Design the body of a disposable plate for growing protein crystals, 100,000 a year. It holds 24 conditions, six by four at 18 mm pitch, centred on the footprint. Each takes 600 µl of water-based reagent, even at 10° tilt, and four 4 µl drops above it in shared air. Drops are lit from below and viewed from above; every condition needs its own mark.

Measured from the footprint's centre and the bench:
- nest: 127.76 × 85.48 mm, ±0.25 at corners and ±0.5 between, flange 2.41 high, corners R1.6 to 4.8
- top: 14.10 to 14.60 mm up, sealed by tape 76.2 wide and 0.1 thick that needs 1 mm of flat contact round each condition
- stacking: goes over tops of 122.5 to 124.5 × 80.5 to 82.3 mm, staying 0.5 clear of the tape over the wells; its own body fits the same range

It must take a 70 N pinch on a long side and a 100 N thumb on top, at 4 to 25 °C, and weigh under 50 g.

Clear windows, 24 deep pockets and this volume point to one injection moulding in medical polystyrene, drawn for a straight pull with 0.75 to 1° of draft.

Each 16.8 mm square cell has a reservoir 6 mm wide and 11 deep beside a shelf 2.5 mm below the tape. The 1.2 mm walls between cells end flat and square-edged for the seal. Four hemispherical bowls, 2.64 mm across, hold 4.9 µl each. The shelf is hollow below, which saves about 36 g, and a concentric dome under each bowl keeps a 1 mm window and lets light reach nearly to the drop's edge. Ticks on the shelf count row and column.

The flange's inside, 124.72 × 82.44 mm at its tightest, clears the largest top below. Sixteen ribs stiffen the skirt against the pinch, and their feet reach inward to rest on the smallest top. The gate enters a recess in the back flange, so its stub stays off the nest, and ejector pins push under the reservoirs, clear of the windows.

CAD program (build123d, mm):

```python
"""Plate."""

from build123d import *

LENGTH, WIDTH, HEIGHT = 127.76, 85.48, 14.22
FLANGE_H = 2.41
FLANGE_R = 2
FOOT = 1.5  # the flange's wall, which goes round the next plate of a stack with 0.9 of play
RECESS_H, LEAD_IN = 1.2, 0.5  # the step inside the flange and the ribs' feet rest on that plate
GATE_RECESS, GATE_RECESS_W, GATE_RECESS_R = 0.4, 18, 1
SHUT_OFF = 3  # draft of the steel that forms the recess
GATE_W, GATE_H = 12, 1
STUB_CLEAR = 0.05  # the longest stub that cutting may leave ends this far behind the locating face
LEDGE = 1.75  # from the flange's edge to the foot of the skirt
SKIRT_R = 0.8
KEY = 7.5  # chamfer beside cell A1
WALL = 1.3  # skirt, deck and reservoir floors
RIB = 0.8  # edge ribs, webs under the shelves and the outer wall of the cells, at their thin lower end
DRAFT = 1
EDGE_R = 0.3
INSIDE_R, ROOT_R = 0.6, 0.3  # upright corners and roots of the underside
UNDER_MARGIN = 1.5  # from the cells to the ribs' feet
COLUMNS, ROWS, PITCH = 6, 4, 18
LAND = 1.2  # flat, square-edged wall tops that take the sealing tape
CELL_DRAFT = 0.75  # the wall between two reservoirs grows to 1.5
CELL_R = 0.5  # lessens wicking along the corners, and leads a tip over the shelf's edge
RESERVOIR_W = 6
RESERVOIR_DEPTH = 11  # 650 microlitres stay below the shelf at a tilt of 10 degrees
SHELF_DEPTH = 2.5  # vapour space between shelf and tape
SHELF_T = 1.2
HOLLOW_W, HOLLOW_Y = 10, 3.6  # light path under each shelf
EJECTOR_D, EJECTOR_SINK = 5, 0.1  # a pin pushes under each reservoir, off lands and windows
DROP_D = 2.64  # a hemisphere of 5 microlitres with its lip
LIP_R = 0.3  # opens the mouth to 3.2
WINDOW_T = 1
DROP_PITCH = 6.6
DROP_BACK_Y, DROP_FRONT_Y = 5.5, 1.3  # from the cell's centre
TICK_W, TICK_L, TICK_H, TICK_DRAFT = 0.35, 0.9, 0.15, 15
TICK_PITCH, TICK_LINES = 0.6, 1.3
TICK_X = -7  # of the first tick, from the cell's centre
CELL = PITCH - LAND
BODY_L, BODY_W = LENGTH - 2 * LEDGE, WIDTH - 2 * LEDGE
BLOCK_L, BLOCK_W = COLUMNS * PITCH + RIB, ROWS * PITCH + RIB
RESERVOIR_Y = (RESERVOIR_W - CELL) / 2
SHELF_Z = HEIGHT - SHELF_DEPTH
UNDER_CELLS_Z = HEIGHT - RESERVOIR_DEPTH - WALL
DROPS = [(side * DROP_PITCH / 2 + stagger * DROP_PITCH / 4, y, SHELF_Z)
         for stagger, y in ((-1, DROP_BACK_Y), (1, DROP_FRONT_Y)) for side in (-1, 1)]
A1_X, A1_Y = -(COLUMNS - 1) * PITCH / 2, (ROWS - 1) * PITCH / 2


def skirt_outline():
    """The skirt's plan at its foot, with the key chamfer at the back left."""
    with BuildSketch() as plan:
        Rectangle(BODY_L, BODY_W)
        chamfer(plan.vertices().group_by(Axis.X)[0].sort_by(Axis.Y)[-1], KEY)
    return plan.sketch


def cell_room():
    """One cell: vapour space, reservoir at the front, four drop wells in the shelf behind it."""
    top = Plane.XY.offset(HEIGHT)
    with BuildPart() as room:
        with BuildSketch(top):
            Rectangle(CELL, CELL)
        extrude(amount=-SHELF_DEPTH)
        with BuildSketch(top):
            with Locations((0, RESERVOIR_Y)):
                Rectangle(CELL, RESERVOIR_W)
        extrude(amount=-RESERVOIR_DEPTH)
        draft(room.faces().filter_by(Axis.Z, reverse=True), top, -CELL_DRAFT)
        shelf = room.faces().filter_by(Plane.XY).sort_by(Axis.Z)[1]
        fillet(shelf.edges().sort_by(Axis.Y)[0], CELL_R)
        mouth, *_, floor = room.faces().filter_by(Plane.XY).sort_by(Axis.Z, reverse=True)
        sides = room.faces().sort_by(Axis.X)
        ends = room.edges().filter_by(Axis.X).sort_by(Axis.Y)[-2:] + floor.edges()
        fillet(set(sides[0].edges() + sides[-1].edges() + ends) - set(mouth.edges()), CELL_R)

        with Locations(DROPS):
            Sphere(DROP_D / 2)
        shelf = room.faces().filter_by(Plane.XY).sort_by(Axis.Z)[1]
        fillet(shelf.inner_wires().edges(), LIP_R)
    return room.part


def shelf_hollow():
    """The hollow under one shelf, with a dome under each drop well."""
    with BuildPart() as hollow:
        with BuildSketch(Plane.XY.offset(RECESS_H)):
            with Locations((0, HOLLOW_Y)):
                RectangleRounded(PITCH - RIB, HOLLOW_W, INSIDE_R)
        extrude(amount=SHELF_Z - SHELF_T - RECESS_H, taper=CELL_DRAFT)
        with Locations(DROPS):
            Sphere(DROP_D / 2 + WINDOW_T, mode=Mode.SUBTRACT)
        fillet(hollow.faces().filter_by(Plane.XY).sort_by(Axis.Z)[-1].edges(), ROOT_R)
    return hollow.part


def underside_room():
    """All that is cored out from below."""
    step = Plane.XY.offset(RECESS_H)
    with BuildPart() as room:
        # Stacking recess
        with BuildSketch():
            RectangleRounded(LENGTH - 2 * FOOT, WIDTH - 2 * FOOT, FLANGE_R - FOOT)
        extrude(amount=RECESS_H, taper=DRAFT)
        fillet(room.edges().group_by(Axis.Z)[-1], EDGE_R)

        # The cells end clear of the bench and of the next plate's tape
        with BuildSketch(step):
            RectangleRounded(BLOCK_L + 2 * UNDER_MARGIN, BLOCK_W + 2 * UNDER_MARGIN, UNDER_MARGIN + INSIDE_R)
        extrude(amount=UNDER_CELLS_Z - RECESS_H, taper=DRAFT)
        fillet(room.edges().group_by(Axis.Z)[-1], ROOT_R)

        # Bays between skirt and cells, parted by ribs that carry the cell walls on
        with BuildSketch(step) as bays:
            add(skirt_outline())
            offset(amount=-WALL, kind=Kind.INTERSECTION)
            Rectangle(BLOCK_L, BLOCK_W, mode=Mode.SUBTRACT)
            with GridLocations(PITCH, 0, COLUMNS - 1, 1):
                Rectangle(RIB, WIDTH, mode=Mode.SUBTRACT)
            with GridLocations(0, PITCH, 1, ROWS - 1):
                Rectangle(LENGTH, RIB, mode=Mode.SUBTRACT)
            fillet(bays.vertices(), INSIDE_R)
        extrude(amount=HEIGHT - WALL - RECESS_H, taper=DRAFT)
        fillet(room.edges().group_by(Axis.Z)[-1], ROOT_R)

        with GridLocations(PITCH, PITCH, COLUMNS, ROWS):
            add(shelf_hollow())

        # Ejector marks
        with BuildSketch(Plane.XY.offset(UNDER_CELLS_Z)):
            with Locations((0, RESERVOIR_Y)), GridLocations(PITCH, PITCH, COLUMNS, ROWS):
                Circle(EJECTOR_D / 2)
        extrude(amount=EJECTOR_SINK)
    return room.part


def gate_recess(reach):
    """What the mould's core half holds of the back flange, and for `reach` behind it."""
    with BuildPart() as recess:
        with BuildSketch():
            with Locations((0, WIDTH / 2 - GATE_RECESS + reach / 2)):
                RectangleRounded(GATE_RECESS_W, reach, GATE_RECESS_R)
        extrude(amount=FLANGE_H, taper=SHUT_OFF)
    return recess.part


with BuildPart() as plate:
    # Flange
    with BuildSketch():
        RectangleRounded(LENGTH, WIDTH, FLANGE_R)
    extrude(amount=FLANGE_H, taper=DRAFT)

    # Skirt and deck
    with BuildSketch(Plane.XY.offset(FLANGE_H)) as foot:
        add(skirt_outline())
        fillet(foot.vertices(), SKIRT_R)
    extrude(amount=HEIGHT - FLANGE_H, taper=DRAFT)
    ledge, deck = plate.faces().filter_by(Plane.XY).sort_by(Axis.Z)[1:]
    fillet(ledge.inner_wires()[0].edges() + deck.edges(), EDGE_R)

    # Gate recess and stub
    add(gate_recess(GATE_RECESS_W), mode=Mode.SUBTRACT)
    with Locations((0, WIDTH / 2 - STUB_CLEAR, FLANGE_H)):
        Box(GATE_W, GATE_RECESS, GATE_H, align=(Align.CENTER, Align.MAX, Align.MAX))

    add(underside_room(), mode=Mode.SUBTRACT)
    chamfer(plate.faces().sort_by(Axis.Z)[0].inner_wires().edges(), LEAD_IN)
    with GridLocations(PITCH, PITCH, COLUMNS, ROWS):
        add(cell_room(), mode=Mode.SUBTRACT)

    # Cell marks, engraved in the mould
    with BuildSketch(Plane.XY.offset(SHELF_Z)):
        with Locations([(A1_X + column * PITCH + TICK_X + tick * TICK_PITCH,
                         A1_Y - row * PITCH + DROP_FRONT_Y + line * TICK_LINES / 2)
                        for row in range(ROWS) for column in range(COLUMNS)
                        for line, count in ((1, row + 1), (-1, column + 1)) for tick in range(count)]):
            Rectangle(TICK_W, TICK_L)
    extrude(amount=TICK_H, taper=TICK_DRAFT)

result = plate.part
```
